The saddle ties a slide's ball nut, guide blocks and carriage together. Datum: screw axis, mid-length; y up, z along.

- Four blocks, 27 wide: tops at y −19, centres x ±33, z ±32; M3 on a 20 mm square. One row must locate the saddle.
- Nut: 42 long, 28 body, flange 48 × 10 with flats 40 apart, seat at z 46.5; six M5 on a 38 circle at ±45, ±90 and ±135°; grease port at x 17, y −7.
- Carriage: seats at y 20 beside a recess 28 wide and 5 deep, M6 at x ±21, z ±33.5; 4 mm dowels at x 0, z ±20; floor at y 6, grease ports at x ±33, z 0, and x 33, z 32.
- Manifolds centred under x ±33, z 0; M3 at ±(5, 4.5) from there.
- Four 18 mm buffers, 13 high, M3, at x ±30, y −7; feet at z −46.5 and 55. At the lower end, limit their squeeze to 4 mm. The lower pair strikes the screw's floating support, whose flat face reaches x ±39 up to y 4 and x ±24 up to y 24.

Loads: 392 N down, 3.1 kN thrust. 1,500 yearly.

Most faces run straight along the travel, so I extrude 6061-T6 with the screw's passage already in it, then mill the seats.

Feet 9 mm thick lie on the blocks, and a 56 mm wide tower carries the carriage. A keel touches one row of blocks and clears the other by 0.4 mm, so the second row can follow its own rail. The nut's bore is cut from the feet and that keel face.

The bore is 28.4 mm, which lets the nut find the screw's axis before its flange is tightened. The flange lies in a 40.4 mm channel, and the cheeks beside it carry the upper buffers.

At the lower end a nose 37 mm wide reaches z −55.5. The buffers' tips are at −59.5, so it lands after 4 mm.

Grease for the blocks drops straight through. The nut's way goes down, in along a plugged drilling, and out at the flange seat.

The part in build123d (millimetres):

```python
"""Saddle. Heights count from the module's mounting face, so the brief's y 0 lies at AXIS; x and z are the brief's."""

import math
from build123d import *

AXIS = 44  # height of the screw
PITCH = {3: 0.5, 4: 0.7, 5: 0.8, 6: 1.0}  # ISO metric coarse
CLEARANCE = {3: 3.4, 4: 4.5, 5: 5.5, 6: 6.6}  # ISO 273 medium
BREAK = 0.3  # chamfer on edges and mouths
LEAD_IN = 0.5  # chamfer on seats and spigots
DRILL_POINT = 118
REAM_STOCK = 0.2
REAM_RUN_OUT = 0.5
DOWEL_PRESS = 3.98
WALL_HEIGHT = 48
LAND = 12
CARRIAGE_LENGTH = 110
GAP = 2  # between the carriage's floor and the base's walls
ACCESS_X = 21
ACCESS_Z = 33.5
SEAT = 64
SEAT_DOWEL_Z, SEAT_DOWEL_IN = 20, 6
RAIL_X = 33
BLOCK_WIDTH = 27
BLOCK_TOP = 13
BLOCK_HOLES = 20
BLOCK_Z = 32
NUT_D, NUT_LENGTH = 28, 42
FLANGE_D, FLANGE, FLANGE_FLATS, FLANGE_CIRCLE = 48, 10, 40, 38
FLANGE_ANGLES = (45, 90, 135, 225, 270, 315)
SADDLE_HALF = 46.5  # half its width, and from its middle to the lower buffers and to the flange's seat
SADDLE_FOOT, TOWER_X = 9, 28
STEP_X, STEP_GAP = 39, 0.2  # the steps beside the tower carry the buffers, and lie just under the carriage's floor
NOSE_X = 18.5  # half the width of the nose between the lower buffers
KEEL, CROWN, CROWN_X = 20, 68, 13.5
SADDLE_VOID = 27.6
SADDLE_THREAD = 13
WELL_D = 6  # sinks the inner block screws
KEEL_PLAY = 0.4  # to the right row of blocks; the left row (+X) butts on the keel, which squares the saddle and centres the nut's bore
KEEL_LEAD_IN = 1
NUT_BORE = NUT_D + 0.4  # the nut finds the screw's axis before its flange is tightened
CHANNEL = FLANGE_FLATS + 0.4
NUT_FEED_Z = 32  # the nut's nipple, on the left side
NUT_PORT_X, NUT_PORT_HEIGHT = 17, 37  # where the grease enters the flange's seat
WAY, BRANCH = 2.5, 2  # the long drillings in the saddle, and the short ones that run into them
PLUG_THREAD = 4
ORING_BORE, ORING_CORD, ORING_ROOM = 3, 1.5, 1.2  # at every joint of a way, squeezed by a fifth
MANIFOLD = 4.5
MANIFOLD_SCREW_X, MANIFOLD_SCREW_Z, MANIFOLD_THREAD = 5, 4.5, 6.5
BUFFER = 13
BUFFER_X, BUFFER_HEIGHT, BUFFER_THREAD = 30, 37, 8
BUFFER_GIVE = 4  # then the saddle's nose lands flat on the floating support, before a block reaches its rail's end
SADDLE_UNDER = LAND + BLOCK_TOP
KEEL_X = {1: RAIL_X - BLOCK_WIDTH / 2, -1: RAIL_X - BLOCK_WIDTH / 2 - KEEL_PLAY}
NOSE = SADDLE_HALF + BUFFER - BUFFER_GIVE
CARRIAGE_UNDER = WALL_HEIGHT + GAP
STEP = CARRIAGE_UNDER - STEP_GAP
ORING_SEAT = ORING_BORE + 2 * ORING_CORD
PLUG_WAY = STEP_X - NUT_PORT_X + WAY / 2
SIDES = (-1, 1)
BLOCKS = [(s * RAIL_X, t * BLOCK_Z) for s in SIDES for t in SIDES]
BLOCK_SCREWS = [(x + s * BLOCK_HOLES / 2, SADDLE_UNDER + SADDLE_FOOT, z + t * BLOCK_HOLES / 2) for x, z in BLOCKS for s in SIDES for t in SIDES]
WELLS = [(x, SEAT, z) for x, _, z in BLOCK_SCREWS if abs(x) < TOWER_X]
FEEDS = [(-1, 0), (1, 0), (1, NUT_FEED_Z)]  # side and place along the travel: the two rows of blocks, then the nut
ROW_PORTS = [(s * RAIL_X, SADDLE_UNDER, 0) for s in SIDES]
NUT_PORT = (NUT_PORT_X, NUT_PORT_HEIGHT, SADDLE_HALF)
PLUG_TAP = (STEP_X, NUT_PORT_HEIGHT, NUT_FEED_Z)
MANIFOLD_HOLES = [(s * MANIFOLD_SCREW_X, -MANIFOLD, s * MANIFOLD_SCREW_Z) for s in SIDES]
MANIFOLD_TAPS = [(x + dx, h, z) for x, h, _ in ROW_PORTS for dx, _, z in MANIFOLD_HOLES]


def seat_screws(height):
    return [(s * ACCESS_X, height, t * ACCESS_Z) for s in SIDES for t in SIDES]


def seat_dowels(height):
    return [(0, height, t * SEAT_DOWEL_Z) for t in SIDES]


def buffer_taps(z):
    return [(s * BUFFER_X, BUFFER_HEIGHT, z) for s in SIDES]


def feeds(height):
    return [(s * RAIL_X, height, z) for s, z in FEEDS]


def bolt_circle(d, angles, height, z):
    return [(d / 2 * math.cos(math.radians(a)), height + d / 2 * math.sin(math.radians(a)), z) for a in angles]


def flange_screws(height, z):
    return bolt_circle(FLANGE_CIRCLE, FLANGE_ANGLES, height, z)


def saddle_section(stock=0):
    foot = SADDLE_UNDER + SADDLE_FOOT

    def half(keel):
        return [
            (keel - KEEL_LEAD_IN, KEEL, 0.5), (keel + stock, KEEL + KEEL_LEAD_IN + stock, stock), (keel + stock, SADDLE_UNDER - stock, stock),
            (SADDLE_HALF, SADDLE_UNDER - stock, stock), (SADDLE_HALF, foot, 0.5), (STEP_X, foot, 0.5), (STEP_X, STEP + stock, stock),
            (TOWER_X + stock, STEP + stock, stock), (TOWER_X + stock, SEAT + stock, stock), (CROWN_X + stock, SEAT + stock, stock), (CROWN_X + stock, CROWN, 1)]

    return half(KEEL_X[1]) + [(-x, h, r) for x, h, r in reversed(half(KEEL_X[-1]))]


def sketch_of(corners):
    """A closed outline with its corners rounded."""
    with BuildSketch() as outline:
        with BuildLine():
            Polyline([c[:2] for c in corners], close=True)
        make_face()
        for radius in sorted({c[2] for c in corners} - {0}):
            spots = [Vector(c[:2]) for c in corners if c[2] == radius]
            fillet([v for v in outline.vertices() if any((Vector(v) - s).length < 1e-6 for s in spots)], radius)
    return outline.sketch


def turned(profile):
    """A half section (radius, z) on the XZ plane, to be revolved about Z."""
    with BuildSketch(Plane.XZ) as half:
        with BuildLine():
            Polyline(profile, close=True)
        make_face()
    return half.sketch


def holes(places, outward, *steps, mouth=BREAK, exit_mouth=0, blind=False):
    """Cuts stepped holes in the piece being built. steps: (diameter, depth), from the mouth inward."""
    wall, top = [(steps[0][0] / 2 + mouth, 0)] if mouth else [], mouth
    for d, depth in steps:
        wall += [(d / 2, -top), (d / 2, -depth)]
        top = depth
    r = wall[-1][0]
    if exit_mouth:
        wall[-1:] = [(r, exit_mouth - top), (r + exit_mouth, -top)]
    tip = top + (r / math.tan(math.radians(DRILL_POINT / 2)) if blind else 0)
    with BuildPart() as drill:
        revolve(turned([(0, 0), *wall, (0, -tip)]), Axis.Z)
    with Locations([Plane(place, z_dir=outward) for place in places]):
        add(drill.part, mode=Mode.SUBTRACT)


def drilled_depth(size, thread):
    """A blind tapped hole is drilled three pitches deeper than its thread."""
    return thread + 3 * PITCH[size]


def tapped(places, outward, size, thread, mouth=BREAK):
    holes(places, outward, (size, thread), (size - PITCH[size], drilled_depth(size, thread)), mouth=mouth, blind=True)


def pilot_drill(d):
    return round(d - REAM_STOCK, 1)


def reamed(places, outward, d, depth, mouth=BREAK):
    holes(places, outward, (d, depth), (pilot_drill(d), depth + REAM_RUN_OUT), mouth=mouth, blind=True)


def grease_way(places, outward, d, depth):
    holes(places, outward, (d, depth), mouth=0, blind=True)


UP, DOWN, MOTORWARD, FARWARD = (0, 1, 0), (0, -1, 0), (0, 0, 1), (0, 0, -1)
ON_FLOOR = (Align.CENTER, Align.CENTER, Align.MIN)

with BuildPart() as saddle:
    with BuildSketch(Plane.XY.offset(-NOSE)):
        add(sketch_of(saddle_section()))
        with Locations((0, AXIS)):
            Circle(SADDLE_VOID / 2, mode=Mode.SUBTRACT)
    extrude(amount=NOSE + CARRIAGE_LENGTH / 2, dir=MOTORWARD)
    # The lower buffers stand in rebates beside the nose.
    with Locations([(s * (NOSE_X + SADDLE_HALF / 2), AXIS, -NOSE) for s in SIDES]):
        Box(SADDLE_HALF, 2 * FLANGE_D, NOSE - SADDLE_HALF, align=ON_FLOOR, mode=Mode.SUBTRACT)
    # The nut's flange lies in a channel; the cheeks beside it carry the upper buffers.
    with Locations((0, AXIS, SADDLE_HALF)):
        Box(CHANNEL, 2 * FLANGE_D, FLANGE, align=ON_FLOOR, mode=Mode.SUBTRACT)
    holes([(0, AXIS, SADDLE_HALF)], MOTORWARD, (NUT_BORE, NUT_LENGTH - FLANGE + 2), mouth=LEAD_IN)
    tapped(flange_screws(AXIS, SADDLE_HALF), MOTORWARD, 5, SADDLE_THREAD)
    holes(WELLS, UP, (WELL_D, SEAT - SADDLE_UNDER - SADDLE_FOOT), mouth=0)
    holes(BLOCK_SCREWS, UP, (CLEARANCE[3], SADDLE_FOOT), mouth=0)
    tapped(seat_screws(SEAT), UP, 6, SADDLE_THREAD)
    reamed(seat_dowels(CROWN), UP, DOWEL_PRESS, SEAT_DOWEL_IN)
    tapped(buffer_taps(-SADDLE_HALF), FARWARD, 3, BUFFER_THREAD)
    tapped(buffer_taps(CARRIAGE_LENGTH / 2), MOTORWARD, 3, BUFFER_THREAD)
    # Grease for the blocks goes straight through to the manifolds.
    holes(feeds(STEP), UP, (ORING_SEAT, ORING_ROOM - STEP_GAP), mouth=0)
    holes(ROW_PORTS, DOWN, (ORING_SEAT, ORING_ROOM), (WAY, STEP - SADDLE_UNDER), mouth=0)
    tapped(MANIFOLD_TAPS, DOWN, 3, MANIFOLD_THREAD)
    # Grease for the nut goes down, in along a plugged way, and out at the flange's seat.
    grease_way(feeds(STEP)[-1:], UP, BRANCH, STEP - NUT_PORT_HEIGHT)
    holes([PLUG_TAP], (1, 0, 0), (3, PLUG_THREAD), (WAY, PLUG_WAY), blind=True)
    holes([NUT_PORT], MOTORWARD, (ORING_SEAT, ORING_ROOM), (BRANCH, SADDLE_HALF - NUT_FEED_Z), mouth=0, blind=True)

result = saddle.part
```
